The head of a desktop robot turns on one servo and nods on another; this link joins the two. Datum: centre of the yaw horn's upper face.

- Yaw horn: 17 mm diameter, four M2 threads on a 13.5 mm circle at 45°, hub 7.8 x 0.8.
- Nod axis: horizontal, crossing the yaw axis at a height you choose. The nod servo's horn and an idler disc face outward, 31 mm apart over their faces. Both have 7.8 mm pilots and threads on the same circle; the disc has only the upper two.
- The servo's nose points down and swings at 13 mm radius.
- The torso deck is 3 mm below the datum. The chin is 26 ahead of the nod axis and 9 below it, and must clear the deck at a 30° nod.
- Keep the head low.
- Stall torque: 0.5 N m.
- 100 yokes a year.

The chin sets the height. At a full nod it drops 26 × sin 30° + 9 × cos 30° = 20.8 mm below the nod axis. A yoke 19 mm high puts the deck 22 mm below that axis, which leaves 1.2 mm. A taller yoke would clear more, but raise the head.

It is a U bent from 1.5 mm 5052-H32, 31 mm inside. The web has a pilot hole and four countersunk holes for the yaw horn. Each leg ends 8 mm above the axis and takes two screws, above the pilot.

A stalled nod servo twists the 18 mm web with 500 / (18 × 1.5² / 3) = 37 MPa, well below yield in shear. A third bend forms a low apron at the front.

The model, in CadQuery:

```python
"""Neck yoke. Origin: where the nod axis crosses the yaw axis, 19 mm above the datum; the front is toward -y."""

import math
import cadquery as cq

BOTH = (-1, 1)
T = 1.5  # brackets; the inside radius of every bend is one thickness
M2_CLEAR = 2.4
M2_SINK = 4.5
HORN_FACE = 15.5
HORN_PCD = 13.5
PILOT_D = 8
HORN_HOLE = HORN_PCD / 2 * math.sin(math.radians(45))
HORN_HOLES = [(x * HORN_HOLE, y * HORN_HOLE) for y in (1, -1) for x in (1, -1)]
FORK = HORN_FACE + T  # half the outside of a fork
ARM_YOKE_TIP = 8
NECK_YOKE_H = 19  # keeps the chin off the deck at the full nod
NECK_YOKE_W, NECK_APRON_TOP = 9, -8


def horn_seat(part, plane, spots):
    """Pilot hole and countersunk holes for a horn or idler disc, sunk from the plane."""
    seat = cq.Workplane(plane)
    part = part.copyWorkplane(seat).pushPoints([(0, 0)]).hole(PILOT_D, T)
    return part.copyWorkplane(seat).pushPoints(spots).cskHole(M2_CLEAR, M2_SINK, 90, depth=T)


root, flat, front = 2 * T - NECK_YOKE_H, FORK - 2 * T, -NECK_YOKE_W - 0.5 - 2 * T

# floor and forks
yoke = (
    cq.Workplane("XZ")
    .moveTo(-FORK, ARM_YOKE_TIP)
    .lineTo(-FORK, root)
    .tangentArcPoint((2 * T, -2 * T))
    .lineTo(flat, -NECK_YOKE_H)
    .tangentArcPoint((2 * T, 2 * T))
    .lineTo(FORK, ARM_YOKE_TIP)
    .lineTo(HORN_FACE, ARM_YOKE_TIP)
    .lineTo(HORN_FACE, root)
    .tangentArcPoint((-T, -T))
    .lineTo(-flat, T - NECK_YOKE_H)
    .tangentArcPoint((-T, T))
    .lineTo(-HORN_FACE, ARM_YOKE_TIP)
    .close()
    .extrude(NECK_YOKE_W, both=True)
    .edges("|X and >Z")
    .fillet(3)
)

# front bend, and the apron that widens above it
front_bend = (
    cq.Workplane("YZ")
    .moveTo(-NECK_YOKE_W, -NECK_YOKE_H)
    .lineTo(front + 2 * T, -NECK_YOKE_H)
    .tangentArcPoint((-2 * T, 2 * T))
    .lineTo(front, NECK_APRON_TOP)
    .lineTo(front + T, NECK_APRON_TOP)
    .lineTo(front + T, root)
    .tangentArcPoint((T, -T))
    .lineTo(-NECK_YOKE_W, T - NECK_YOKE_H)
    .close()
    .extrude(flat - 1, both=True)
)
apron = (
    cq.Workplane("XZ", origin=(0, front, 0))
    .polyline([
        (flat - 1, root),
        (FORK - 0.5, root + 0.5),
        (FORK - 0.5, NECK_APRON_TOP),
        (0.5 - FORK, NECK_APRON_TOP),
        (0.5 - FORK, root + 0.5),
        (1 - flat, root),
    ])
    .close()
    .extrude(-T)
    .edges("|Y and >Z")
    .fillet(0.5)
)
yoke = yoke.union(front_bend).union(apron)

# all four horn holes in the floor, the upper two in each fork
yoke = horn_seat(yoke, cq.Plane((0, 0, T - NECK_YOKE_H), (1, 0, 0), (0, 0, 1)), HORN_HOLES)
for s in BOTH:
    yoke = horn_seat(yoke, cq.Plane((s * FORK, 0, 0), (0, s, 0), (s, 0, 0)), [(u, v) for u, v in HORN_HOLES if v > 0])

result = yoke
```
